A cargo drone lands on two level skids, and near each end something soft has to meet the ground. The skid's end fitting is a plastic sleeve, 25 mm in diameter, with its axis 22 mm above the ground; the pad is bonded under it. There is about 40 mm of clear length along the sleeve. In a 3 g landing each of the four takes 270 N, on concrete, gravel or wet grass, and it should grip and take some of the shock. It stays outdoors in sun, frost and rain. That makes 1200 pads a year.

Grip and some give call for rubber, and EPDM keeps its spring in sun, ozone and frost. It is compression-moulded, since the shape is a plain block with a saddle in its top.

The saddle has the sleeve's 12.5 mm radius, so the glue bears over the pad's full width and landing loads press the joint together. Under the sleeve's middle, 22 - 12.5 = 9.5 mm of rubber is left to squeeze.

The block is 34 x 18 mm at the top and tapers by 10 degrees to about 29 x 13 mm at the ground. The taper frees it from the mould and puts the wider end at the bond. On the ground face, 270 N over 380 mm² is 0.7 MPa, which soft rubber bears well. How much of the shock it takes has to be measured.

CAD program (build123d, mm):

```python
"""Foot pad. The origin is on the skid's axis."""

import math
from build123d import *

DRAFT = 1
SKID_Z = 22
SKID_D = 20
SOCKET_WALL = 2.5
FOOT = (34, 18)


def tan(degrees):
    return math.tan(math.radians(degrees))


def pad(size, radius, at=(0, 0), grow=0, on=Plane.XY):
    """A rectangle with round corners, grown all round."""
    with BuildSketch(on) as outline:
        with Locations(at):
            RectangleRounded(size[0] + 2 * grow, size[1] + 2 * grow, radius + grow)
    return outline.sketch


def turning(profile, on=Plane.XY):
    """A round body from its (radius, height) corners, about the plane's normal."""
    with BuildPart() as body:
        with BuildSketch(Plane(on.origin, on.x_dir, -on.y_dir)):
            Polygon(*profile, align=None)
        revolve(axis=Axis(on.origin, on.z_dir))
    return body.part


def cone(d, z0, z1, draft=DRAFT, on=Plane.XY):
    """A boss or core pin of diameter d at z0, which widens toward z1."""
    return turning(((0, z0), (d / 2, z0), (d / 2 + abs(z1 - z0) * tan(draft), z1), (0, z1)), on)


with BuildPart() as foot:
    extrude(pad(FOOT, 3, on=Plane.XY.offset(-SKID_D / 2 + 2)), amount=SKID_D / 2 - 2 - SKID_Z, taper=10)
    add(cone(SKID_D + 2 * SOCKET_WALL, -FOOT[0], FOOT[0], 0, Plane.YZ), mode=Mode.SUBTRACT)

result = foot.part
```
